Two loose folding blades are tied to a rotor shaft by this part, 800,000 times a year. Taking the shaft's 2 mm shoulder as zero height, a knurled 1.8 mm end rises 3.8 mm above it, and the arm's fixed dome lies 0.3 mm below it; the blades have round eyes 5 mm across and 1.5 mm thick with 3 mm bores, centred 5 mm either side of the axis, and a cap 1 mm thick closes them in from above with a 1.2 × 3.5 mm screw over each eye. At 10,600 rpm each 0.3 g blade pulls outward with about 10 N, the shaft brings up to 4.2 mN m, and the blades must swing 95° either way to fold.

Each blade needs a post to turn on that also takes its screw. I mould both posts, the plate and the shaft boss as one ABS piece.

The posts are 2.8 mm across, with 0.95 mm holes right through for the screws. A pull of 10 N at 0.8 mm above the plate bends a post to about 4 MPa. The seat is 1.6 mm deep, so a 1.5 mm eye stays free under the cap.

The plate is 15 × 5 × 1 mm. A shorter pad, 0.5 mm deep, stiffens it underneath and rests on the shaft's shoulder, clear of the dome. The centre boss is 4.2 mm across. It leaves 0.4 mm to each eye and gives the 1.78 mm bore 3.1 mm of grip on the knurl. All holes run along the shaft, so the mould needs no slide.

CAD program (build123d, mm):

```python
"""Hub. The rotor turns about z, and the shaft's shoulder lies at z = 2.3 (HUB_Z), not at zero."""

import math
from build123d import *

DRAFT = 1
FINE_DRAFT = 0.6
SHAFT_PRESS = 0.02
SMALL_PILOT = 0.95
HUB_SEAT = 1.8
HUB_Z = 2.3
HUB_PLATE_Z = 2.8
HUB_SEAT_Z = 3.8
HUB_TOP = 5.4
HUB_W = 5
HUB_BOSS = 4.2
BLADE_PIVOT = 5
BLADE_POST = 2.8


def tan(angle):
    return math.tan(math.radians(angle))


def pair(*points):
    """The points on the left, each with its image on the right."""
    return [(side * x, y) for x, y in points for side in (1, -1)]


def slab(outlines, z0, z1, taper=DRAFT, mode=Mode.ADD, on=Plane.XY):
    """Extrudes outlines from z0 to z1 on the part being built; they narrow toward z1 by the taper."""
    way, solids = on.z_dir * math.copysign(1, z1 - z0), []
    for face in outlines if isinstance(outlines, list) else outlines.faces():
        with BuildPart() as one:
            extrude(on.offset(z0).from_local_coords(face), abs(z1 - z0), dir=way)
            if taper:
                draft([f for f in one.faces() if abs(f.normal_at().dot(way)) < 0.5], Plane(on.offset(z0).origin, z_dir=way), taper)
        solids += one.solids()
    add(solids, mode=mode)


def pegs(spots, d, z0, z1, taper=FINE_DRAFT, mode=Mode.ADD, on=Plane.XY):
    """Round bosses, d across at z0, that narrow toward z1."""
    planes = [Plane(on.from_local_coords((x, y, z0)), z_dir=on.z_dir * math.copysign(1, z1 - z0)) for x, y in spots]
    high, base = abs(z1 - z0), (Align.CENTER, Align.CENTER, Align.MIN)
    with Locations(*planes):
        if taper:
            Cone(d / 2, d / 2 - high * tan(taper), high, align=base, mode=mode)
        else:
            Cylinder(d / 2, high, align=base, mode=mode)


def holes(spots, d, z0, z1, taper=0, on=Plane.XY):
    pegs(spots, d, z0, z1, taper, Mode.SUBTRACT, on)


def hub_plate(length):
    with BuildSketch() as plate:
        SlotOverall(length, HUB_W)
    return plate.sketch


posts = pair((BLADE_PIVOT, 0))
with BuildPart() as hub:
    slab(hub_plate(2 * BLADE_PIVOT + HUB_W), HUB_PLATE_Z, HUB_SEAT_Z, 0)
    slab(hub_plate(2 * BLADE_PIVOT), HUB_PLATE_Z, HUB_Z, 10)
    pegs([(0, 0)], HUB_BOSS, HUB_SEAT_Z, HUB_TOP, 0)
    pegs(posts, BLADE_POST, HUB_Z, HUB_TOP, 0)
    holes(posts, SMALL_PILOT, HUB_Z, HUB_TOP)
    holes([(0, 0)], HUB_SEAT - SHAFT_PRESS, HUB_Z, HUB_TOP)

result = hub.part
```
